Two leg carriages slide sideways on a pair of guide rods, moved by a screw between them. This part holds the ends of all three.

Datum is the screw's axis. The rods are 16 mm in diameter, 110 mm above and below it, and must be held fast. The screw's 16 mm journal turns in a flanged bush, 18 mm outside and 12 mm long. A 10 mm thick aluminium back plate has its front face 38 mm behind the axis. It reaches 135 mm below and 155 mm above it, and has 6.6 mm clearance holes 70 mm above and below it. The legs load the two rods with up to 400 N each, fore and aft, in opposite directions. Twenty a year; clean indoor air.

I make it a flat 6061 plate, 12 mm thick to match the bush, standing on edge on the back plate. It is 270 mm high and 64 mm deep.

The outline is laser cut. Then the foot is milled square, since it sets the rods parallel to the back plate. Three holes are reamed through it: 18 mm for the bush, and 16.02 mm for each rod.

Two M6 threads, 17 mm deep, go into the foot behind the clearance holes. In a 12 mm edge they leave 3 mm of metal on each side. The opposed rod forces tip the plate with 400 × 0.22 = 88 N m. Taken by the far screw alone, 205 mm from the other end of the foot, that is 430 N, little for an M6.

A set screw from the front edge locks each rod.

CAD program (CadQuery, mm):

```python
"""End plate, drawn lying flat: z is the screw's axis, x points back to the foot, and y points up."""

import cadquery as cq

SIDES = (-1, 1)  # below the screw, then above it
LEAD_IN = 0.5
TUBE = 70
HALF = TUBE / 2
MAST_Y = 535
PLATE, MAIN_PLATE = 12, 10
SHAFT_D = 16
BUSH = (18, 12, 24, 1)  # ISO 3547 flanged bush: outside, length, flange, flange thickness
HIP_PLATE_Y = MAST_Y - HALF - MAIN_PLATE  # the back plate's front face
GUIDE_Y = 452
GUIDE_SPREAD = 110
END_PLATE_DEPTH, END_PLATE_Z, END_SCREW_Z = 64, (-135, 135), (-70, 70)
PITCH = {3: 0.5, 4: 0.7, 5: 0.8, 6: 1, 8: 1.25, 10: 1.5, 16: 2}
TAP_DRILL = {3: 2.5, 4: 3.3, 5: 4.2, 6: 5, 8: 6.8, 10: 8.5, 16: 14}

GUIDE_REACH = HIP_PLATE_Y - GUIDE_Y
END_PLATE_FRONT = GUIDE_REACH - END_PLATE_DEPTH

guides = [(0, side * GUIDE_SPREAD) for side in SIDES]
guide_screws = [(side * GUIDE_SPREAD, 0) for side in SIDES]
foot_screws = [(z, 0) for z in END_SCREW_Z]
foot = cq.Workplane("YZ", origin=(GUIDE_REACH, 0, PLATE / 2))
front = cq.Workplane("YZ", origin=(END_PLATE_FRONT, 0, PLATE / 2))

# Its foot is milled square.
plate = (
    cq.Workplane("XY", origin=(END_PLATE_FRONT, END_PLATE_Z[0], 0))
    .box(END_PLATE_DEPTH, END_PLATE_Z[1] - END_PLATE_Z[0], PLATE, centered=False)
    .edges("|Z and <X")
    .fillet(8)
)

# reamed holes for the bush and the guide shafts, with a lead-in on top
plate = (
    plate.copyWorkplane(cq.Workplane("XY", origin=(0, 0, PLATE)))
    .cskHole(BUSH[0], BUSH[0] + 2 * LEAD_IN, 90)
    .pushPoints(guides)
    .cskHole(SHAFT_D + 0.02, SHAFT_D + 0.02 + 2 * LEAD_IN, 90)
)

# a blind thread has three pitches of core hole under it
plate = (
    plate.copyWorkplane(foot)
    .pushPoints(foot_screws)
    .circle(6 / 2)
    .cutBlind(-17)
    .copyWorkplane(foot)
    .pushPoints(foot_screws)
    .circle(TAP_DRILL[6] / 2)
    .cutBlind(-(17 + 3 * PITCH[6]))
)

# threads from the front into the guide holes
result = (
    plate.copyWorkplane(front)
    .pushPoints(guide_screws)
    .circle(6 / 2)
    .cutBlind(-END_PLATE_FRONT - 6)
)
```
